- Keeps a battery from sliding on the floor of a box that swings from a crane.
- Battery: 181 × 77 mm at its base, 5.9 kg, lowered in from above. A strap holds it down.
- The strap's two M5 rods stand on the battery's short centreline, 94 mm apart. Their nuts on the floor leave 84 mm between them.
- Floor: flat 1.5 mm steel sheet; the tray is fixed to it for good, with nothing projecting below.
- Jolts: 2 g in any level direction, about 116 N.
- Indoor use, painted with the box. 300 a year.

Only the battery's foot needs holding, since the strap does the rest. A shallow tray of 1.5 mm DC01 is enough: a cross-shaped blank, laser cut, with four lips folded up. It can be spot welded to the floor, which leaves nothing underneath.

Outside it is 186 × 82 mm, so it passes between the rod nuts. Inside, 183 × 79 mm leaves the battery 1 mm on every side. The lips are 14 mm high and stop 5 mm short of each corner, so neighbouring folds never meet and no corner needs welding.

A short lip is the weakest. 116 N at its top edge, 12.5 mm above the tray's floor, bends 72 mm of sheet at about 54 MPa.

The part in FreeCAD (millimetres):

```python
"""Battery tray."""

import math

import FreeCAD as App
import Part
from FreeCAD import Vector

SHEET = 1.5
BEND_R = 1.5
TRAY_L, TRAY_W, TRAY_H, TRAY_NOTCH = 186, 82, 14, 5


def channel_section(width, height, t, r):
    """A sheet bent up at both ends."""
    w = width / 2
    c = r + t  # the bends' centres, in from the outer faces

    def line(x1, z1, x2, z2):
        return Part.LineSegment(Vector(x1, 0, z1), Vector(x2, 0, z2)).toShape()

    def bend(side, radius):
        x = side * (w - c)
        d = radius * math.sqrt(0.5)
        return Part.Arc(
            Vector(x + side * radius, 0, c),
            Vector(x + side * d, 0, c - d),
            Vector(x, 0, c - radius),
        ).toShape()

    edges = [
        line(-w, height, -w, c),
        bend(-1, r + t),
        line(-w + c, 0, w - c, 0),
        bend(1, r + t),
        line(w, c, w, height),
        line(w, height, w - t, height),
        line(w - t, height, w - t, c),
        bend(1, r),
        line(w - c, t, -w + c, t),
        bend(-1, r),
        line(-w + t, c, -w + t, height),
        line(-w + t, height, -w, height),
    ]
    return Part.Face(Part.Wire(edges))


def channel(width, length):
    """A channel along Y, centred on the origin."""
    section = channel_section(width, TRAY_H, SHEET, BEND_R)
    section.translate(Vector(0, -length / 2, 0))
    return section.extrude(Vector(0, length, 0))


sides = channel(TRAY_W, TRAY_L - 2 * TRAY_NOTCH).rotated(Vector(0, 0, 0), Vector(0, 0, 1), 90)
ends = channel(TRAY_L, TRAY_W - 2 * TRAY_NOTCH)
tray = sides.fuse(ends).removeSplitter()

result = tray
Part.show(result)
```
